The window over a robot's charging socket lets the crew see the socket, and comes off by hand for charging.

- It lies on a flat frame, 150 x 106 mm outside, with an opening of 122 x 78 mm.
- Two M5 thumb screws with 16 mm heads hold it at 68 mm left and right of the centre. Their threads are in the frame.
- Four screw heads, 7.6 mm across and 2.2 mm high, stand on the frame at ±68, ±46 mm. The window must not rest on them.
- Thickness up to 3.5 mm, for the thumb screws' length.
- Water spray and dirt; no pressure.
- 100 a year, and spares.

Nothing presses on the window, so a view of the socket and a cheap spare decide. It is laser-cut from 3 mm smoked acrylic, in one operation with its holes.

A plain rectangle as large as the frame would sit on the four corner screws. So the body is only 128 x 84 mm. It laps the frame by 3 mm all round, and its 8 mm corner radii pass the screw heads with about 5 mm to spare.

An 18 mm wide ear on each side then reaches out to the thumb screws. The ears span 152 mm, 1 mm past the frame at each end. Each has a 5.5 mm hole with 5 mm of material beyond it, and is wide enough to support the whole of a 16 mm head.

The part in OpenSCAD (millimetres):

```openscad
// Hatch pane.

$fn = 96;

HATCH_W = 150;
HATCH_H = 106;
HATCH_RIM = 14;
PANE_T = 3;
CLEAR_5 = 5.5; // clearance hole for M5
SIDES = [-1, 1];
PANE_SCREWS = [for (a = SIDES) [a * (HATCH_W - HATCH_RIM) / 2, 0]];
eps = 0.01;

module rounded_rectangle(w, h, r) {
    offset(r) square([w - 2 * r, h - 2 * r], center = true);
}

module slot(length, width) {
    hull()
        for (a = SIDES)
            translate([a * (length - width) / 2, 0]) circle(d = width);
}

// Holes that go down from z = 0.
module bores(points, d, depth) {
    for (p = points)
        translate([p[0], p[1], -depth - eps])
            cylinder(d = d, h = depth + 2 * eps);
}

difference() {
    linear_extrude(PANE_T) {
        rounded_rectangle(HATCH_W - 2 * HATCH_RIM + 6, HATCH_H - 2 * HATCH_RIM + 6, 8);
        slot(HATCH_W + 2, 18);
    }
    translate([0, 0, PANE_T]) bores(PANE_SCREWS, CLEAR_5, PANE_T);
}
```
